This gear splits a toy's drive in two, for its wheels and for a slow display. Heights are from the top of the boss that it runs on (diameter 4, on a floor at -1.5), in mm.

- Fixed steel pin, diameter 2. The lid stops the gear at 4.7.
- Driver: 16 teeth, axis 12 away, heights -0.8 to 2.0. A 32-tooth wheel of tip radius 8.4 turns with it from 2.0 up.
- On the far side, 14.5 away, two gears share an axis: 26 teeth at -0.8 to 1.2, and 48 teeth, shifted -0.25, at 2.0 to 4.0.
- All are of module 0.5. Ratios: 2:1 from the driver, 32:26 to the lower gear, 10:48 to the upper.
- 402 rpm. A stalled motor gives 76 mN m before losses.
- 200,000 a year.

Two outputs on one axis call for two toothings here, and the ratios make them 32 and 10 teeth. The 32-tooth wheel, 2 mm thick, takes the drive and also passes it to the lower gear. The 10-tooth pinion above it turns the slow one.

The wheels lie on two decks. This wheel ends 0.8 mm under the driver's large wheel, which can then reach over it. That wheel still clears the pinion, since 8.4 + 3.1 mm is less than the 12 mm between the axes.

The pinion is the weak place. If the display jams, it can see 76 / 2.5 = 30 N before losses, on teeth 2 mm wide in the mesh. That needs a test. I shift its profile by +0.25, which thickens the teeth and leaves 0.95 mm of wall over the bore.

Acetal suits a 2.1 mm bore on a steel pin. A recess 0.9 mm deep takes the boss, so the gear sits low and its gated back stays off the floor.

CAD program (CadQuery, mm):

```python
"""Third gear. z = 0 is its lower face, 0.8 below the top of the boss; LOW_DECK, GEAR_TOP and HIGH_BOSS_Z are heights above the floor on which the toy stands."""

import math
import cadquery as cq

FINE, FINE_BACKLASH = 0.5, 0.12
THIRD_WHEEL, THIRD_PINION = 32, 10
SHIFT, SHIFTED_ADDENDUM = 0.25, 0.9
SHAFT_D = 2
PLAY = 0.05
RUN_R = SHAFT_D / 2 + PLAY
LOW_DECK = 20.8
GEAR_W = 2
GEAR_TOP = 26.1
PAD_R = 2
HIGH_BOSS_Z = 21.6


def polar(centre, radius, angle):
    return centre[0] + radius * math.cos(math.radians(angle)), centre[1] + radius * math.sin(math.radians(angle))


def turned(profile):
    """A body of revolution about z, from (radius, z) all round its section."""
    return cq.Workplane("XZ").polyline(profile).close().revolve(360, (0, 0), (0, 1))


def spur(module, teeth, backlash, shift=0, addendum=1, dedendum=1.25):
    """An involute gear of 20 degrees with a tooth on +x; it takes half of the backlash."""
    pressure = math.radians(20)
    pitch_r = module * teeth / 2
    base_r, tip_r, root_r = pitch_r * math.cos(pressure), pitch_r + module * (shift + addendum), pitch_r + module * (shift - dedendum)
    thickness = module * (math.pi / 2 + 2 * shift * math.tan(pressure)) - backlash / 2

    def flank(radius, at, hand):
        roll = math.acos(min(1, base_r / radius))
        half = thickness / (2 * pitch_r) + math.tan(pressure) - pressure - math.tan(roll) + roll
        return polar((0, 0), radius, at + hand * math.degrees(half))

    middle_r = 0.6 * base_r + 0.4 * tip_r
    gear = cq.Workplane("XY").moveTo(*flank(root_r, 0, -1))
    for at in (360 * k / teeth for k in range(teeth)):
        gear = (
            gear.lineTo(*flank(base_r, at, -1))
            .threePointArc(flank(middle_r, at, -1), flank(tip_r, at, -1))
            .lineTo(*flank(tip_r, at, 1))
            .threePointArc(flank(middle_r, at, 1), flank(base_r, at, 1))
            .lineTo(*flank(root_r, at, 1))
            .threePointArc(polar((0, 0), root_r, at + 180 / teeth), flank(root_r, at + 360 / teeth, -1))
        )
    return gear.close()


def hole(radius, length, lead=0.2):
    """A bore for a 2 mm shaft, with a lead-in at both ends."""
    return turned([(0, 0), (radius + lead, 0), (radius, lead), (radius, length - lead), (radius + lead, length), (0, length)])


def pin_bore(length):
    """The bore of a gear on a short pin, with the recess whose roof runs on the pin's boss."""
    roof = HIGH_BOSS_Z + 0.1 - LOW_DECK
    recess = cq.Workplane("XY").circle(PAD_R + 0.2).extrude(roof)
    return recess.union(hole(RUN_R, length - roof).translate((0, 0, roof)))


top = GEAR_TOP - LOW_DECK
wheel = spur(FINE, THIRD_WHEEL, FINE_BACKLASH).extrude(GEAR_W)
pinion = spur(FINE, THIRD_PINION, FINE_BACKLASH, SHIFT, SHIFTED_ADDENDUM).extrude(top - GEAR_W)

result = wheel.union(pinion.translate((0, 0, GEAR_W))).cut(pin_bore(top))
```
